A coil of 42 turns, in wire 0.722 mm over its enamel, needs a former that insulates it from a stator tooth on a 310 V supply, at about 130 °C and later potted in epoxy. The tooth is 6.2 mm wide and 38 mm long along the motor's axis; its shoe ends at radius 25 mm, and its neighbours stand at 30°. After winding, a steel yoke slides over from the front, with flats at radius 33.2 mm and a slot 4.0 mm wide over each tooth, and must stop level with the stack. Two 0.8 mm square pins at radius 33.75 mm, 2 mm either side of the tooth's middle, take the wire's ends into a circuit board that rests 24.5 mm behind the stack's middle. 600,000 a year.

Thin insulation, two pins and 600,000 pieces point to injection moulding in flame-retardant PBT with 30% glass, moulded round the pins. The wall is about 0.8 mm along the tooth's sides and 1 mm over its ends, and the flanges are 0.82 mm, to leave the slot to copper. Between them is 6.5 mm, exactly nine turns of wire.

The inner flange is 12.9 mm wide, which leaves about 0.5 mm to the next bobbin at 30°. The outer one is 15.8 mm. Their inside faces lean by 0.5° so that the mould's slides can leave.

At the rear, two towers hold the pins and also stop the yoke level with the stack. Two wings of the flange carry the board, and the wire passes between them. At the front, a 30° ramp and a pointed nose, growing from 1 to 3.9 mm wide, lead the yoke on and turn its 4.0 mm slots into line before they reach the steel.

The part in CadQuery (millimetres):

```python
"""Bobbin."""

import math
import cadquery as cq

STACK_Z = 20.5
STACK_L = 38
STACK_MIDDLE = STACK_Z + STACK_L / 2
TOOTH_W = 6.2
SHOE_BACK = 25
DOVETAIL_NECK = 3.8
FLANK_PLAY = 0.1
BOBBIN_WALL, BOBBIN_FLANGE, BOBBIN_R, BOBBIN_DRAFT = 0.8, 0.82, 1, 0.5
BOBBIN_PLAY, BOBBIN_END_PLAY = 0.05, 0.15
INNER_FLANGE, OUTER_FLANGE, FLANGE_CORNER = (12.9, STACK_L + 8.6), (15.8, STACK_L + 11), 2  # across, along
RAMP, RAMP_ANGLE, NOSE_W, NOSE_TIP, NOSE_H = 0.3, 30, DOVETAIL_NECK + 2 * (FLANK_PLAY - BOBBIN_PLAY), 1, 1
WINDING_W = 6.5
COIL_IN = SHOE_BACK + BOBBIN_FLANGE
COIL_OUT = COIL_IN + WINDING_W
BOBBIN_BACK = COIL_OUT + BOBBIN_FLANGE
CORNER_Y = TOOTH_W / 2 + BOBBIN_PLAY + BOBBIN_WALL - BOBBIN_R  # centres of the winding's corners
CORNER_Z = STACK_L / 2 + BOBBIN_END_PLAY
TERMINAL_X = 33.75
TERMINAL_Y = 2
TERMINAL_W = 0.8
TERMINAL_L = 6.5
TOWER_W, TOWER_BACK, TOWER_TOP, WIRE_WAY = 2.6, 35.2, CORNER_Z + 3, 1
TOWER_SIDE = TERMINAL_Y + TOWER_W / 2
LINK_T = 1.2
LINK_Z = STACK_MIDDLE + OUTER_FLANGE[1] / 2
LINK_TOP = LINK_Z + LINK_T
TERMINAL_Z = LINK_TOP + 0.8 - TERMINAL_L - STACK_MIDDLE


def tan(degrees):
    return math.tan(math.radians(degrees))


TERMINALS = [(TERMINAL_X, TERMINAL_Y), (TERMINAL_X, -TERMINAL_Y)]  # start, finish


def across(x):
    """A workplane across the tooth."""
    return cq.Workplane("YZ", origin=(x, 0, 0))


def rounded_plate(x, size, thickness, radius):
    return across(x).rect(*size).extrude(thickness).edges("|X").fillet(radius)


def winding_room():
    """Between the flanges, whose faces lean for the mould's slides."""
    reach = OUTER_FLANGE[0]
    lean = reach * tan(BOBBIN_DRAFT)
    return (
        cq.Workplane("XY")
        .polyline([(COIL_IN, 0), (COIL_IN - lean, -reach), (COIL_OUT + lean, -reach), (COIL_OUT, 0),
                   (COIL_OUT + lean, reach), (COIL_IN - lean, reach)])
        .close()
        .extrude(STACK_L, both=True)
    )


def tooth_room():
    """The bore, which widens towards the shoe."""
    depth = BOBBIN_BACK - SHOE_BACK
    width, length = TOOTH_W + 2 * BOBBIN_PLAY, STACK_L + 2 * BOBBIN_END_PLAY
    growth = 2 * depth * tan(BOBBIN_DRAFT)
    return (
        across(BOBBIN_BACK)
        .rect(width, length)
        .workplane(offset=-depth)
        .rect(width + growth, length + growth)
        .loft()
    )


def bobbin_body():
    """On the tooth along x, about the middle of the stack."""
    end, side, floor = OUTER_FLANGE[1] / 2, TOWER_SIDE + WIRE_WAY, CORNER_Z + BOBBIN_R
    winding = (2 * (CORNER_Y + BOBBIN_R), 2 * floor)
    bobbin = (
        rounded_plate(SHOE_BACK, INNER_FLANGE, BOBBIN_FLANGE, FLANGE_CORNER)
        .union(rounded_plate(COIL_OUT, OUTER_FLANGE, BOBBIN_FLANGE, FLANGE_CORNER))
        .cut(winding_room())
        .union(rounded_plate(SHOE_BACK, winding, BOBBIN_BACK - SHOE_BACK, BOBBIN_R))
        .cut(tooth_room())
    )

    # the wire's ways in and out, between two wings that carry the board
    ways = (
        across(BOBBIN_BACK)
        .polyline([(-side, TOWER_TOP), (TOWER_SIDE, TOWER_TOP), (TOWER_SIDE, floor), (side, floor), (side, end), (-side, end)])
        .close()
        .extrude(-BOBBIN_FLANGE)
    )

    # towers, which stop the yoke
    towers = (
        across(BOBBIN_BACK)
        .pushPoints([(y, (CORNER_Z + TOWER_TOP) / 2) for _, y in TERMINALS])
        .rect(TOWER_W, TOWER_TOP - CORNER_Z)
        .extrude(TOWER_BACK - BOBBIN_BACK)
    )

    # nose
    half = [(NOSE_TIP / 2, -end), (NOSE_W / 2, -floor), (NOSE_W / 2, -CORNER_Z)]
    nose = (
        across(BOBBIN_BACK)
        .polyline(half + [(-y, z) for y, z in half[::-1]])
        .close()
        .extrude(NOSE_H)
    )

    # ramp across the flange's end and the nose
    foot, run = BOBBIN_BACK - RAMP, RAMP + 2 * NOSE_H
    ramp = (
        cq.Workplane("XZ")
        .polyline([(foot, -end), (foot + run, -end), (foot + run, -end + run / tan(RAMP_ANGLE))])
        .close()
        .extrude(OUTER_FLANGE[0], both=True)
    )
    return bobbin.cut(ways).union(towers).union(nose).cut(ramp)


def terminal_pins():
    return (
        cq.Workplane("XY", origin=(0, 0, TERMINAL_Z))
        .pushPoints(TERMINALS)
        .rect(TERMINAL_W, TERMINAL_W)
        .extrude(TERMINAL_L)
    )


result = bobbin_body().cut(terminal_pins())
```
